The rear of a toy's barrel-shaped motor unit must be closed, without screws or glue, by a part that also keeps the motor in place and mounts the unit between two rods. Measured from the unit's front face, the 30 mm wide housing ends at 40 mm, with two opposite notches 11.6 mm wide that run forward to 28 mm and, in line with them, windows 4.4 mm wide from 23.3 to 26.2 mm in a bore of about 26 mm; the motor, with flats 15.1 mm apart facing the notches, ends at 47 mm and has a bearing boss 10 mm across and 2.3 mm long. The rods touch the unit above and below, 15 mm from its axis, with 7.6 mm holes centred at 35 mm; a lead leaves through the rear in a grommet with a 3.6 mm neck for a 1.6 mm wall, stall torque is 0.142 N m, and 40,000 are made a year.

PC is chosen because the part has to snap: it bends without cracking and moulds clear.

- **Tongues:** two, 9.6 mm wide, stand in the notches with 1 mm to spare on each side and carry the pegs at 35 mm.
- **Hooks:** 4 mm wide, running on from the tongues into the windows. They catch by about 0.55 mm behind a square face. They bend inward beside the motor's flats, where there is room. With about 0.2 mm of play on each side in the windows, they also keep the cap from turning: if its pegs took the whole stall torque, each hook would carry 142/(2 x 13) = 5.5 N.
- **Motor seat:** a ring round the bearing boss ends 0.2 mm from the motor, so tolerances can't squeeze it. A raised boss outside keeps 1.2 mm of wall over the bearing.
- **Lead:** a 3.6 mm hole beside the seat.

In the mould, the cavity forms the cup and the core its inside, while two side cores form tongues, pegs and barbs. The gate is on the end boss.

The part in CadQuery (millimetres):

```python
"""Barrel cap. The unit's front face is on z = 0 and its rear lies toward -z: 40 mm from the front is z = -40."""

from math import cos, radians, sin, tan
import cadquery as cq

DRAFT = 0.55
SLOPE = tan(radians(DRAFT))
HOLE_D = 7.6
SEAT_L = 2.2  # the part of a peg, or of a hole in each half of the mould, that grips and has no draft
EASE = tan(radians(1))  # draft beside the seats
GRIP = 0.09
RELIEF_D, RELIEF_SHIFT = 8, 0.25  # the arcs between the lands, and how far off the axis their centres lie
PLAY = 0.2  # running clearance, and the room left in a stack of mouldings
PEG_D, PEG_L, PEG_BORE = HOLE_D + GRIP, 4.6, 5.3
LEAD_IN = 0.4


def polar(r, angle):
    return r * cos(radians(angle)), r * sin(radians(angle))


def turned(profile):
    """A body of revolution about z from (radius, z) points."""
    return cq.Workplane("XZ").polyline(profile).close().revolve(360, (0, 0, 0), (0, 1, 0))


def plain_tip(r, tip):
    return [(r, tip - LEAD_IN), (r - LEAD_IN / 2, tip)]


def peg(length=PEG_L, root=0.3):
    """The kit's hollow peg, standing on z = 0. It holds by friction alone: a side core can't form a bead on it."""
    r, b, seat = PEG_D / 2, PEG_BORE / 2, length - LEAD_IN - SEAT_L
    body = turned([(b, -root), (r + EASE * (seat + root), -root), (r, seat), *plain_tip(r, length), (b + 0.1, length)])
    relief_r = RELIEF_D / 2
    root_r = relief_r + 1.1 * SLOPE * (length - LEAD_IN + root)
    lobe = turned([(0, -root), (root_r, -root), *plain_tip(relief_r, length), (0, length)])
    for angle in (90, 210, 330):  # one land lies in line with the barrel's axis
        body = body.intersect(lobe.translate((*polar(RELIEF_SHIFT, angle), 0)))
    return body


WALL = 1.6
LEAD_NECK_D = 3.6
BARREL_R, BARREL_L, CAP_L = 15, 40, 10
BARREL_QUARTER = [(15, 0), (14.9, 5), (13.3, 5.7), (13.1, 8.2), (11.3, 8.9), (11.1, 11.1), (8.9, 11.3), (8.2, 13.1), (5.7, 13.3), (5, 15)]
BARREL_PEG_Z = (-15, -35)
TONGUE_W = 9.6
TONGUE_END = -28
HOOK_W, HOOK_Z, BARB = 4, (-26, -23.5), 0.6
CAP_BOSS_D, CAP_BOSS_H = 13, 0.8  # over the motor's end bearing
CAP_LEAD = (4, -8.2, -BARREL_L - CAP_L)
STAGES = 3
RING_R = 12.7
STAGE_L = 4.6
FIRST_STAGE_Z = -6.4
MOTOR_PLATE_Z, MOTOR_PLATE_T = FIRST_STAGE_Z - STAGES * STAGE_L, 1.8
JAW_MOTOR = (20.1, 15.1, 25, 2)
JAW_END_BOSS = (10, 2.3)
JAW_MOTOR_FACE = MOTOR_PLATE_Z - MOTOR_PLATE_T


def barrel_outline(factor=1):
    right = [(x, -y) for x, y in BARREL_QUARTER[:0:-1]] + BARREL_QUARTER
    outline = right + [(-x, -y) for x, y in right]
    return [(factor * x, factor * y) for x, y in outline]


def cap_hooks(end):
    back, root = RING_R + 0.05, HOOK_W / 2 + EASE * (HOOK_Z[1] - end)
    barb = [(back, HOOK_Z[0]), (back + BARB + 0.2, HOOK_Z[0]), (back + BARB + 0.2, HOOK_Z[0] + 0.5), (back - 0.2, HOOK_Z[1])]
    sides = (
        cq.Workplane("XZ")
        .polyline([(-root, end), (root, end), (HOOK_W / 2, HOOK_Z[1]), (-HOOK_W / 2, HOOK_Z[1])])
        .close()
        .extrude(BARREL_R, both=True)
    )
    return (
        cq.Workplane("YZ")
        .polyline([(11.1, end + 0.6), (12.4, end + 3), (13.2, -BARREL_L - 1), (13.2, TONGUE_END - 0.2), (back, TONGUE_END - 0.2), *barb, (11.5, HOOK_Z[1])])
        .close()
        .extrude(HOOK_W, both=True)
        .intersect(sides)
        .mirror("XZ", union=True)
    )


def make_barrel_cap():
    """Clear; it holds the motor's end and snaps into the housing."""
    end, motor_end = -BARREL_L - CAP_L, JAW_MOTOR_FACE - JAW_MOTOR[2] - PLAY
    body = (
        cq.Workplane("XY", origin=(0, 0, -BARREL_L))
        .polyline(barrel_outline())
        .close()
        .workplane(offset=2.5 - CAP_L)
        .polyline(barrel_outline(0.975))
        .close()
        .loft(ruled=True)
    )
    body = body.union(turned([(0, end - CAP_BOSS_H), (CAP_BOSS_D / 2 - CAP_BOSS_H, end - CAP_BOSS_H), (CAP_BOSS_D / 2, end), (11.8, end), (13.7, end + 2.5), (0, end + 2.5)]))
    body = body.cut(turned([(0, motor_end - JAW_END_BOSS[1] - 0.1), (5.1, motor_end - JAW_END_BOSS[1] - 0.1), (5.1, end + WALL), (11.4, end + WALL), (12.2, end + 3.2), (12.4, -BARREL_L + 0.1), (0, -BARREL_L + 0.1)]))
    body = body.union(turned([(5.1, end + 0.5), (6.4, end + 0.5), (6.3, motor_end), (5.1, motor_end)]))
    tongues = (
        cq.Workplane("YZ")
        .polyline([(12.5, -BARREL_L - 1), (BARREL_R - 0.1, -BARREL_L - 1), (BARREL_R, -BARREL_L), (BARREL_R, TONGUE_END - 0.1), (12.7, TONGUE_END - 0.1)])
        .close()
        .extrude(TONGUE_W / 2, both=True)
        .mirror("XZ", union=True)
    )
    body = body.union(tongues).union(cap_hooks(end))
    for way in (1, -1):
        body = body.union(peg().rotate((0, 0, 0), (1, 0, 0), -90 * way).translate((0, way * BARREL_R, BARREL_PEG_Z[1])))
    return body.cut(cq.Workplane("XY", origin=CAP_LEAD).cylinder(2 * WALL + 1, LEAD_NECK_D / 2))


result = make_barrel_cap()
```
